This last gear of a toy rover's track drive turns a 3 mm hexagon shaft, drawn to h9 and pushed in from outside, at 73 rpm and with up to 0.27 N m at stall. Measured outward along its axis from the gearbox's inner bearing rib, 6.25 mm bearing holes lie at 0 to 1.1 mm and, in the outer wall, at 11 to 12.4 mm; the driving pinion, 12 teeth of module 0.5 shifted by +0.25, stands 12 mm away from 4.2 to 8 mm, and a larger wheel on the pinion comes within 4.1 mm of this axis from 2.2 to 4.2 mm, and a rib that carries the pinion's shaft within 8 mm of it from 8.3 to 9.4 mm. The reduction is 3 to 1, the box parts in a plane through this axis and is greased, and 100,000 are needed a year, two per rover.

Three to one on a 12-tooth pinion gives 36 teeth, and a shift of −0.25 keeps the centres at 12 mm. At stall the teeth carry 0.27 / 0.009 = 30 N, so the wheel is 3.3 mm wide and fills nearly all of the pinion's length.

I mould gear and bearings in one piece of acetal. Its own 6 mm journals run in the two holes, so the hexagon never rubs in a round seat. The 7.4 mm shoulders leave 0.3 mm of end play inward and 0.2 mm outward, and pass the neighbouring wheel by 0.4 mm. The play outward is the smaller because the teeth stand only 0.3 mm from the rib of the pinion's shaft: with 0.3 mm at the outer shoulder too, they might rub on the rib before it bears. Now it bears while they are still 0.1 mm off.

The shaft is held by a hexagon 0.025 to 0.05 mm tight, as h9 lets the shaft vary, over 8.2 mm behind a 0.4 mm lead-in. The outer end of the bore is round, 3.7 mm, so the shaft slides in freely and is pressed only over the last part. A ring 1.6 mm deep in the outer face evens out the wall thickness.

CAD program (FreeCAD, mm):

```python
"""Output gear. z points outward along its axis; z = 0 is the tip of the inner journal, 0.6 mm further in than the brief's datum, the inner face of the bearing rib."""

import math
import FreeCAD as App
import Part
from FreeCAD import Vector

WALL = 1.4
DRAFT = 1
FINE_DRAFT = 0.6  # round end of the bore
HEX_GRIP = 0.05
LEAD_IN = 0.3
CHASSIS_HALF = 35
MODULE, SHIFT, BACKLASH = 0.5, 0.25, 0.1
OUTPUT_TEETH = 36
WHEEL_FACE = 2
GEAR_LONG = 5.8
GEAR_STEP = 3
HEX = 3
GEAR_X = 18.8
OUTPUT_X = 22
OUTPUT_FACE, JOURNAL = [GEAR_X + 2 * GEAR_STEP + x - OUTPUT_X for x in (WHEEL_FACE + 0.5, GEAR_LONG)], 6


def polar(radius, angle, z=0):
    return Vector(radius * math.cos(math.radians(angle)), radius * math.sin(math.radians(angle)), z)


def disc(d, start, end, draft=DRAFT, level=None):
    """The disc drawn out from height start to end. It has its own size at level, and narrows toward end by the draft."""
    level = start if level is None else level
    slope = math.copysign(math.tan(math.radians(draft)), end - start)
    r1, r2 = (d / 2 - slope * (z - level) for z in (start, end))
    return Part.makeCone(r1, r2, abs(end - start), Vector(0, 0, start), Vector(0, 0, end - start))


def hexagon(across, start, end):
    corners = [polar(across / 2 / math.cos(math.radians(30)), 60 * k, start) for k in range(6)]
    return Part.Face(Part.makePolygon(corners + corners[:1])).extrude(Vector(0, 0, end - start))


def peg(d, start, end):
    """A round pin with a lead-in at its tip."""
    tip = math.copysign(LEAD_IN, end - start)
    axis = Vector(0, 0, end - start)
    pin = Part.makeCylinder(d / 2, abs(end - start) - LEAD_IN, Vector(0, 0, start), axis)
    return pin.fuse(Part.makeCone(d / 2, d / 2 - LEAD_IN, LEAD_IN, Vector(0, 0, end - tip), axis))


def hex_bore(mouth, end, entry):
    """A press seat for the hexagon shaft of 3 across flats; from entry to its mouth the shaft runs free."""
    return [
        hexagon(HEX - HEX_GRIP, end, mouth),
        disc(HEX + 0.7, entry, mouth, FINE_DRAFT, level=mouth),
        disc(HEX + 0.7, mouth, mouth + math.copysign(0.4, end - mouth), 45),
    ]


def spur(teeth, shift=0, backlash=BACKLASH):
    """Involute teeth at 20 degrees, the first on the x axis."""
    pitch, pressure = MODULE * teeth / 2, math.radians(20)
    base, tip, root = pitch * math.cos(pressure), pitch + MODULE * (1 + shift), pitch - MODULE * (1.25 - shift)
    thick = MODULE * (math.pi / 2 + 2 * shift * math.tan(pressure)) - backlash / 2

    def half(r):
        angle = math.acos(min(base / r, 1))
        return math.degrees(thick / (2 * pitch) + math.tan(pressure) - pressure - math.tan(angle) + angle)

    low = max(base, root)
    radii = (low, (2 * low + tip) / 3, tip)
    edges = []
    for k in range(teeth):
        a, b = 360 * k / teeth, 360 * (k + 1) / teeth
        up, down = ([polar(r, a + s * half(r)) for r in radii] for s in (-1, 1))
        gap = [down[0], *([polar(root, a + half(low)), polar(root, b - half(low))] if root < base else []), polar(low, b - half(low))]
        edges += [Part.Arc(*up).toShape(), Part.LineSegment(up[2], down[2]).toShape(), Part.Arc(*down[::-1]).toShape()]
        edges += [Part.LineSegment(p, q).toShape() for p, q in zip(gap, gap[1:])]
    return Part.Face(Part.Wire(edges))


wheel = OUTPUT_FACE
collar, end = CHASSIS_HALF - WALL - 0.2 - OUTPUT_X, CHASSIS_HALF + 0.5 - OUTPUT_X  # the collar bears on the wall before the teeth reach the rib, 0.3 away

gear = spur(OUTPUT_TEETH, -SHIFT).translated(Vector(0, 0, wheel[0])).extrude(Vector(0, 0, wheel[1] - wheel[0]))
for face, shoulder, tip in ((wheel[0], 2, 0), (wheel[1], collar, end)):
    gear = gear.fuse(disc(JOURNAL + 1.4, face, shoulder))
    gear = gear.fuse(peg(JOURNAL, shoulder, tip))
gear = gear.removeSplitter()

floor = Vector(0, 0, wheel[1] - 1.6)
recess = Part.makeCylinder(13.6 / 2, 1.6, floor).cut(Part.makeCylinder((JOURNAL + 1.6) / 2, 1.6, floor))
for pocket in [recess] + hex_bore(wheel[1], 0, entry=end):
    gear = gear.cut(pocket)

result = gear.removeSplitter()
Part.show(result)
```
